- Outer half of a toy car's mecanum wheel hub, radius 35. Datum: wheel centre, z outward along the axle.
- Eight rollers, every 45°, axes 27.5 from the axle and at 45° to it; seen from outside, their outer ends lean clockwise. Journals are 4.4 across; shoulders lie 13.35 and tips 17.2 from the roller's middle.
- The inner half meets this one at z 0 near radius 18.5. It has four sockets, 4.4 across and 1.2 deep, seated at z 2, radius 13.4, the first 22.5° clockwise from a roller. 2 mm tapping screws reach 6.9 beyond the seats.
- Its hub ends at z 2.3. A 2.3 mm wheel screw comes from outside, its head resting at z 4.
- Between rollers the wheel sinks to 34.5 radius; only rollers may touch the floor.
- One journal may bring 50 N.
- A lamp behind the wheel should light it up.
- 200,000 a year; no mould slides.

Slanted bores would need a slide for every roller. Instead each journal seat, 4.7 mm wide, is open along the axle, so the plate draws straight from a two-part mould. Once the inner half is on, the journals cannot leave.

Translucent ABS lets the lamp shine through and takes tapping screws. A lobe, 8.8 mm across at its root, surrounds each seat to carry the 50 N. With the rollers centred in their seats, it ends about 0.4 mm above a hard floor when the wheel rests between rollers. Under load their play takes up to 0.2 mm of that and leaves about 0.2 mm, so soft ground will touch it. Thrust faces at 13.6 mm leave each roller 0.25 mm at either end.

A skirt, 1.3 mm thick along the axle but only 0.9 mm through its 45° thrust faces, joins the lobes to a 1.1 mm drum that runs in to z 0. Four posts, 4.2 mm at their tips, enter the sockets and take the screws. The central boss reaches to z 2.3, which leaves 1.7 mm of plastic under the wheel screw's head. Six petals and six wedges, sunk 1.3 mm, make spokes on the face.

The part in CadQuery (millimetres):

```python
"""Outer plate B."""

import math
import cadquery as cq

WHEEL_D = 70
RIB_DRAFT = 0.6  # degrees
CLEAR_D = 2.6
ROLLERS, ROLLER_ANGLE = 8, 45
ROLLER_D = 15
ROLLER_CIRCLE = (WHEEL_D - ROLLER_D) / 2
JOURNAL_D, JOURNAL_END = 4.4, 17.2
THRUST, SEAT_PLAY, SEAT_LEAD = 13.6, 0.3, 0.4  # thrust face, along the roller from its middle
LOBE_D, LOBE_TIP_D, LOBE_END = 8.8, 7, 18.6  # each lobe is filled out under its slant so that it draws
HUB_WALL, SKIRT_T = 1.1, 1.3
RING_R, RING_W, RING_Z = 19.4, 2.1, 15.5
DRUM_R, DISH_R, DISH_Z, SPOKE_Z = 19, 15.6, 11.5, 13.2
SKIRT_RING = [(17.2, 0, 12.7), (17, 6), (16.4, 7)]
SKIRT_RIM = [(27.3, 0, 11.3), (27, 5.3), (27.5, 14.7)]
SKIRT_BEYOND = [(48, 0, 11.3), (48, 5.3), (46, 17)]
SPOKES = 6
PETAL = [(5.2, -1.3), (12, -3.7), (14.2, -1.8), (14.2, 1.8), (12, 3.7), (5.2, 1.3)]
WEDGE = [(6.6, 0), (13.8, -2.2), (13.8, 2.2)]
HUB_BOSS_D, HUB_WELL_D, HUB_BOSS_Z, HUB_SCREW_Z = 9.4, 6.2, 14, 4
POSTS, POST_R, POST_D, POST_Z = 4, 13.4, 4.4, 2
POST_PILOT_D = 1.6
HEX_END = 1.2


def slope(degrees):
    return math.tan(math.radians(degrees))


def inset(points, by):
    """A counterclockwise polygon with its sides moved inward."""
    sides = list(zip(points, points[1:] + points[:1]))
    normals = [((a[1] - b[1]) / math.dist(a, b), (b[0] - a[0]) / math.dist(a, b)) for a, b in sides]
    moved = []
    for k, (x, y) in enumerate(points):
        (ax, ay), (bx, by_) = normals[k - 1], normals[k]
        det = ax * by_ - ay * bx
        moved.append((x + by * (by_ - ay) / det, y + by * (ax - bx) / det))
    return moved


def contour(points, blend=0.0):
    """A closed wire through points in space, with its corners blended."""
    points = [cq.Vector(*p) for p in points]
    if not blend:
        return cq.Wire.makePolygon(points, close=True)
    sides = []
    for a, b in zip(points, points[1:] + points[:1]):
        cut = min(blend / (b - a).Length, 0.4)
        sides.append((a + (b - a) * cut, b - (b - a) * cut))
    edges = []
    for k, (start, end) in enumerate(sides):
        following = (k + 1) % len(sides)
        edges.append(cq.Edge.makeLine(start, end))
        edges.append(cq.Edge.makeBezier([end, points[following], sides[following][0]]))
    return cq.Wire.assembleEdges(edges)


def prism(plan, z0, z1, draft, blend=0.0):
    """The plan at z0, drawn up to z1 and narrowing by the draft."""
    ends = [(z0, 0), (z1, (z1 - z0) * slope(draft))]
    return cq.Solid.makeLoft([contour([(x, y, z) for x, y in inset(plan, by)], blend) for z, by in ends], True)


def peg(d, z0, z1, draft=RIB_DRAFT):
    """A round boss or core pin, d across at z0, narrowing toward z1."""
    length = abs(z1 - z0)
    base, direction = cq.Vector(0, 0, z0), cq.Vector(0, 0, math.copysign(1, z1 - z0))
    if not draft:
        return cq.Solid.makeCylinder(d / 2, length, base, direction)
    return cq.Solid.makeCone(d / 2, d / 2 - length * slope(draft), length, base, direction)


def roller_place():
    """The first roller's frame in the hub: z along the roller toward the outer plate."""
    lean = math.radians(ROLLER_ANGLE)
    return cq.Location(cq.Plane(origin=(ROLLER_CIRCLE, 0, 0), xDir=(1, 0, 0), normal=(0, math.sin(lean), math.cos(lean))))


def under_skirt(rim, dz=0.0):
    """The faceted solid under the skirt, out to the last of the given rings of corners, raised by dz."""
    def ring(corners):
        thrust = THRUST / math.cos(math.radians(ROLLER_ANGLE))
        points = []
        for k in range(ROLLERS):
            turn = 2 * math.pi * k / ROLLERS
            for c in corners:
                points.append((c[0] * math.cos(turn) - c[1] * math.sin(turn), c[0] * math.sin(turn) + c[1] * math.cos(turn),
                               dz + (c[2] if len(c) > 2 else thrust - c[1])))
        return points
    rings = [ring(corners) for corners in (SKIRT_RING, *rim)]
    foot = [(x, y, -20 + dz) for x, y, _ in rings[-1]]
    facets = [foot, *([(0, 0, DISH_Z + dz), a, b] for a, b in zip(rings[0], rings[0][1:] + rings[0][:1]))]
    for k in range(len(foot)):
        for inner, outer in zip(rings, rings[1:]):
            facets += [[inner[k - 1], outer[k - 1], outer[k]], [inner[k - 1], outer[k], inner[k]]]
        facets.append([rings[-1][k - 1], foot[k - 1], foot[k], rings[-1][k]])
    shell = cq.Shell.makeShell([cq.Face.makeFromWires(contour(points)) for points in facets])
    return cq.Solid.makeSolid(shell).fix()


def skirt_room():
    """All that lies under the skirt and its lobes."""
    return under_skirt([[(c[0] + 0.4, *c[1:]) for c in SKIRT_RIM], SKIRT_BEYOND])


def roller_seat():
    """The journal's seat, flared at its mouth, and open along the axle so that it draws from the mould."""
    end = JOURNAL_END + SEAT_PLAY

    def slot(s, flare=0.0):
        length = max(1.04 * (end - s), 0.05)
        r = (JOURNAL_D + SEAT_PLAY) / 2 + flare + length * slope(RIB_DRAFT)
        return (
            cq.Workplane("XY", origin=(0, 0, s))
            .moveTo(r, 0)
            .threePointArc((0, -r), (-r, 0))
            .lineTo(-r, length)
            .threePointArc((0, length + r), (r, length))
            .close()
            .val()
        )
    seat = cq.Solid.makeLoft([slot(THRUST - 0.6, 1.5 * SEAT_LEAD), slot(THRUST + 1.5 * SEAT_LEAD), slot(end)], True)
    return seat.moved(roller_place())


def round_hub(shapes, count=ROLLERS):
    return cq.Workplane("XY").newObject(
        [shape.rotate((0, 0, 0), (0, 0, 1), 360 * k / count) for k in range(count) for shape in shapes])


def hub_plate():
    """What both plates share: drum, ring, dish, and the skirt with its eight roller seats."""
    start = THRUST - 0.5
    sweep = (LOBE_END - start) / 2 + 0.1
    up, across = cq.Vector(0, 0, 1), cq.Vector(1, 0, 0)
    lobe = cq.Solid.makeLoft([
        cq.Wire.makeEllipse(LOBE_D / 2, LOBE_D / 2 + sweep - 0.3, cq.Vector(0, sweep - 0.3, start), up, across),
        cq.Wire.makeEllipse(LOBE_TIP_D / 2 - 0.01, LOBE_TIP_D / 2, cq.Vector(0, 0, LOBE_END), up, across),
    ], True)
    lobe = cq.Workplane(obj=lobe).faces(">Z").edges().fillet(1.2).val()
    rib = cq.Solid.makeLoft([contour([(r, -0.7, 4), (r, 0.7, 4), (r, 0.5, top), (r, -0.5, top)])
                             for r, top in ((RING_R - 1, RING_Z - 0.3), (ROLLER_CIRCLE, SPOKE_Z))], True)
    rib = rib.rotate((0, 0, 0), (0, 0, 1), 22.5)
    lean = RING_Z * slope(RIB_DRAFT)
    inner, ring = DRUM_R - HUB_WALL, RING_R - RING_W
    drum = (
        cq.Workplane("XZ")
        .polyline([
            (0, DISH_Z - HUB_WALL), (DISH_R + 0.6, DISH_Z - HUB_WALL), (inner - lean, SPOKE_Z - HUB_WALL), (inner, 0), (DRUM_R - lean, 0),
            (DRUM_R, SPOKE_Z - 0.3), (RING_R, SPOKE_Z), (RING_R, RING_Z - 0.4),
            (RING_R - 0.4, RING_Z), (ring + 0.4, RING_Z), (ring, RING_Z - 0.4), (ring - 0.2, SPOKE_Z), (DISH_R, SPOKE_Z),
            (DISH_R - 0.4, DISH_Z), (0, DISH_Z),
        ])
        .close()
        .revolve(360, (0, 0, 0), (0, 1, 0))
    )
    return (
        cq.Workplane(obj=under_skirt([SKIRT_RIM], SKIRT_T))
        .union(round_hub([lobe.moved(roller_place()), rib]))
        .cut(skirt_room())
        .cut(round_hub([roller_seat()]))
        .cut(cq.Workplane("XY").circle(DRUM_R - HUB_WALL / 2).extrude(30, both=True))
        .union(drum)
    )


def at_posts(shape):
    return cq.Workplane("XY").polarArray(POST_R, 22.5, 360, POSTS).eachpoint(lambda place: shape.moved(place))


def outer_plate():
    petal = prism(PETAL, DISH_Z, RING_Z, -8, 0.7)
    wedge = prism(WEDGE, DISH_Z, RING_Z, -8, 0.7).rotate((0, 0, 0), (0, 0, 1), 180 / SPOKES)
    return (
        hub_plate()
        .union(peg(2 * DISH_R + 0.4, DISH_Z - 0.2, SPOKE_Z - 0.4, 0))
        .cut(round_hub([petal, wedge], SPOKES))
        .union(peg(HUB_BOSS_D, DISH_Z - 0.5, HUB_BOSS_Z, 3))
        .union(peg(HUB_BOSS_D - 0.4, DISH_Z - 0.5, HEX_END + HUB_WALL))
        .union(at_posts(peg(POST_D - 0.2, POST_Z, DISH_Z - 0.5, -1)))
        .cut(at_posts(peg(POST_PILOT_D + 0.1, POST_Z - 0.5, DISH_Z - 1.2, 0.7)))
        .cut(peg(HUB_WELL_D - 0.2, HUB_SCREW_Z, RING_Z, -RIB_DRAFT))
        .cut(peg(CLEAR_D, 0, HUB_SCREW_Z + 1, 0))
    )


plate = outer_plate()

result = plate.mirror("XZ")
```
